An instrument's keypad film, 97 × 148 mm, needs a stiff backing that also carries the key board and display. It lies in a recess of 97.6 × 149.6 mm, on a rim about 5 mm wide. From the film's middle, x right and y up, the display's 72.4 × 54.4 mm face comes through at (0,27), level with the outer side. Twelve keys with 3.5 mm buttons are pressed at y −11 for x −30, −15, 0, 15 and 30, and at (−4.5,−42), (10.5,−42), (−19.5,−42), (−4.5,−29), (−4.5,−55), (30,−33) and (30,−50), with up to 5 N. The board has 3.2 mm holes at x ±37 for y −62.5, −21 and 62.5, and its face must sit 5 mm below the outer side. Volume: 300 a year.

What is asked for is a flat plate full of holes, so it is laser-cut from one sheet and needs no bend. I choose aluminium 5052-H32, 1.5 mm thick: stiff enough behind a film, and soft enough to press standoffs into.

The outline matches the film, 97 × 148 mm with 2 mm corners, which leaves 0.3 mm at each side of the recess.

The display's opening is 73 × 55 mm, 0.3 mm clear all round. Each key gets a 9 mm hole. That gives the film room to dip onto a 3.5 mm button, and still leaves 4 mm of metal between the closest keys.

Six 4.2 mm holes take pressed-in standoffs for the board. A key's force goes through the board into these standoffs and pulls the plate down onto its rim. As the holes lie only 6 to 7 mm inside the rim at the sides, the plate hardly bends.

The part in FreeCAD (millimetres):

```python
"""Keypad plate."""

import FreeCAD as App
import Part
from FreeCAD import Vector

Z = Vector(0, 0, 1)
CLINCH = {3: 4.2, 4: 5.4}
PAD_W = 97
PAD_L = 148
PAD_SHEET = 1.5
SCREEN_W = 71
SCREEN_L = 53
SCREEN_Y = 27
ROW_KEYS, OK_KEY, ROUND_KEYS = [(15 * i, -11) for i in range(-2, 3)], (-4.5, -42), [(30, -33), (30, -50)]
ARROW_KEYS = {0: (10.5, -42), 90: (-4.5, -29), 180: (-19.5, -42), 270: (-4.5, -55)}
KEYS = [*ROUND_KEYS, *ROW_KEYS, OK_KEY, *ARROW_KEYS.values()]
KEY_POSTS = [(x, y) for x in (-37, 37) for y in (-62.5, -21, 62.5)]


def pad(w, l, z0, z1, r, at=(0, 0)):
    """A box centred on at, with its upright edges rounded."""
    box = Part.makeBox(w, l, z1 - z0, Vector(at[0] - w / 2, at[1] - l / 2, z0))
    upright = [e for e in box.Edges if e.BoundBox.ZLength > (z1 - z0) / 2]
    return box.makeFillet(r, upright)


def rods(places, way, d, length):
    return [Part.makeCylinder(d / 2, length, Vector(x, y, 0), way) for x, y in places]


plate = pad(PAD_W, PAD_L, -PAD_SHEET, 0, 2)
plate = plate.cut(pad(SCREEN_W + 2, SCREEN_L + 2, -PAD_SHEET, 0, 1, (0, SCREEN_Y)))
plate = plate.cut(rods(KEYS, -Z, 9, PAD_SHEET))
plate = plate.cut(rods(KEY_POSTS, -Z, CLINCH[3], PAD_SHEET))

result = plate
Part.show(result)
```
